Under the right end of a laser engraver's cross beam hangs a NEMA 17 motor (22 mm pilot, M3 holes on a 31 mm square) whose pulley works up inside the beam, and this plate holds it there. With x to the right and y to the rear of the motor's axis, the beam's underside has two flat soles, ahead of y -14 and behind y 13, with M3 threads at x ±25, y -18 and 17; a carriage wheel passes in front with its rear face at y -23.5. The plate also holds a home switch by two M2 screws at x -37.5, y 0.25 and 9.75, and the end of a 25 mm wide drag chain by an M3 bolt at x 23, y 29. The motor gives 0.28 N m and its belt pulls with 55 N; 3,000 a year are wanted.

Everything mounts in one plane, so a flat plate does the job: 3 mm 5052 aluminium, laser-cut, then drilled, countersunk and tapped.

The motor's screws lie under the beam's soles, where raised heads would hold the plate off. They are countersunk from above. The cone takes about 1.7 mm of the 3 mm and leaves 1.3 mm under the head.

The main field is 59 x 44 mm. Its front edge at y -22 passes the carriage wheel by 1.5 mm. A 22.3 mm hole centres the motor's pilot and lets the pulley's shaft through. From this field one tongue runs left to x -44 for the switch, with M2 threads cut in the plate, and another runs back to y 35 for the chain. Having both on the motor's plate saves two brackets. The outline's corners are rounded to 2 mm.

CAD program (OpenSCAD, mm):

```openscad
// Carries the X motor, with one tongue for the home switch and one for the drag chain.

$fn = 96;

SIDES = [-1, 1];
NEMA_HOLES = 31;
NEMA_PILOT = 22;
CHAIN_X = 259;
CHAIN_W = 25;
CHAIN_SCREW_X = CHAIN_X + 5;                // right of the chain's middle, clear of the air hose that the chain carries
X_MOTOR_X = 241;
X_BELT_V = 33;
MOTOR_PLATE_T = 3;
MOTOR_PLATE_X = [-30, 29];
MOTOR_PLATE_HALF = 22;                      // its front edge clears the carriage's lower wheel by 1.5
MOTOR_PLATE_SCREWS = [for (x = [X_MOTOR_X - 25, X_MOTOR_X + 25], v = [15, 50]) [x, v]];
CHAIN_END_V = 68;
CHAIN_SCREW_V = 62;
X_SWITCH = [201, 38];
SWITCH_HOLES = 9.5;
M3_CLEAR = 3.4;
M2_TAPPED = 2;
CORNER_R = 2;
eps = 0.01;

X_SWITCH_SCREWS = [for (k = SIDES) [X_SWITCH[0] + 2.5, X_SWITCH[1] + k * SWITCH_HOLES / 2]];


// A hole through the plate.
module hole(d) {
    translate([0, 0, -eps])
        cylinder(d = d, h = MOTOR_PLATE_T + 2 * eps);
}


// A clearance hole with a 90 degree countersink in the plate's top.
module sunk_hole(size, d) {
    sink = 1.12 * size - d / 2;
    hole(d);
    translate([0, 0, MOTOR_PLATE_T - sink])
        cylinder(r1 = d / 2, r2 = 1.12 * size + eps, h = sink + eps);
}


// A rectangle between these limits.
module span(x0, x1, y0, y1) {
    translate([x0, y0])
        square([x1 - x0, y1 - y0]);
}


module outline() {
    // rounds the outer and the inner corners
    offset(r = -CORNER_R) offset(r = 2 * CORNER_R) offset(delta = -CORNER_R)
        union() {
            span(MOTOR_PLATE_X[0], MOTOR_PLATE_X[1], -MOTOR_PLATE_HALF, MOTOR_PLATE_HALF);
            span(X_SWITCH[0] - 4 - X_MOTOR_X, 0, X_SWITCH[1] - 10 - X_BELT_V, X_SWITCH[1] + 10 - X_BELT_V);
            span(CHAIN_X - CHAIN_W / 2 - X_MOTOR_X, MOTOR_PLATE_X[1], 0, CHAIN_END_V - X_BELT_V);
        }
}


module motor_plate() {
    difference() {
        linear_extrude(MOTOR_PLATE_T)
            outline();

        hole(NEMA_PILOT + 0.3);

        for (kx = SIDES, ky = SIDES)
            translate([kx * NEMA_HOLES / 2, ky * NEMA_HOLES / 2, 0])
                sunk_hole(3, M3_CLEAR);

        for (p = concat(MOTOR_PLATE_SCREWS, [[CHAIN_SCREW_X, CHAIN_SCREW_V]]))
            translate([p[0] - X_MOTOR_X, p[1] - X_BELT_V, 0])
                hole(M3_CLEAR);

        for (p = X_SWITCH_SCREWS)
            translate([p[0] - X_MOTOR_X, p[1] - X_BELT_V, 0])
                hole(M2_TAPPED);
    }
}


motor_plate();
```
